Four cable sockets have to be held at the mouth of a robot wrist, where the forearm's plugs meet them. The seat is a round step 134 mm across, 17 mm behind the arm face and open to 104 mm in its middle, with four M6 threads on a 59 mm radius at 65°, 155°, 245° and 335°. The sockets stand on a 34 mm radius: power sockets with M20 threads and 30 mm collars at 20° and 110°, signal sockets with M16 threads and 24 mm collars at 200° and 290°. They stand 14 mm proud of this part and must not pass the arm face; nuts hold them from behind. Their cables, 10 mm for power and 7 mm for signal, arrive with both ends already fitted, and no connector may come off to install them. The place is dry once the arm is closed. We need 1,200 a year.

Finished cables can't be threaded through closed holes, so each socket's hole opens to the rim through a radial slit 1 mm wider than its cable: 11 mm for power and 8 mm for signal. The cable goes in sideways, then the socket drops into its 20.3 or 16.3 mm hole. Its collar bridges the slit and bears on both sides.

The slits run out midway between the screws, so each of the four outer lobes keeps a screw of its own.

The plate is a flat disc of 132 mm, with 1 mm of play all round in its step. The room in front allows 3 mm of thickness; 2 mm leaves the sockets 1 mm behind the arm face. Stainless 304 needs no paint, which would chip under the nuts. Laser cutting makes holes and slits in one go.

CAD program (CadQuery, mm):

```python
"""Connector bracket. Its back lies on the seat at z = 0, and the arm face is at z = 17; angles count from +x toward +y."""

import math
import cadquery as cq

def polar(r, angle, x=0, y=0):
    return x + r * math.cos(math.radians(angle)), y + r * math.sin(math.radians(angle))


def circle_of(r, count, start=0):
    return [polar(r, start + 360 * k / count) for k in range(count)]


free = {4: 4.5, 6: 6.6, 8: 9, 12: 13.5}  # clearance holes
bracket_step = 134
bracket_d, bracket_thick, bracket_screws, bracket_slit = bracket_step - 2, 2, circle_of(59, 4, 65), 1  # a slit, so much wider than its cable, leads to each socket's hole
power_d, signal_d = 10, 7
power_6_at, power_5_at, signal_5_at, signal_6_at = circle_of(34, 4, 20)  # x, y on the plate
power_socket, signal_socket = (20, 23, 30), (16, 17, 24)  # thread in the bracket, barrel, flange


result = (
    cq.Workplane("XY")
    .circle(bracket_d / 2)
    .pushPoints(bracket_screws)
    .circle(free[6] / 2)
    .extrude(bracket_thick)
)

for at, socket, cable in ((power_5_at, power_socket, power_d), (power_6_at, power_socket, power_d), (signal_5_at, signal_socket, signal_d), (signal_6_at, signal_socket, signal_d)):
    opening = (
        cq.Workplane(cq.Plane(origin=(*at, 0), xDir=(*at, 0), normal=(0, 0, 1)))
        .circle(socket[0] / 2 + 0.15)
        .extrude(bracket_thick)
        .moveTo(bracket_d / 4, 0)
        .rect(bracket_d / 2, cable + bracket_slit)
        .extrude(bracket_thick)
    )
    result = result.cut(opening)
```
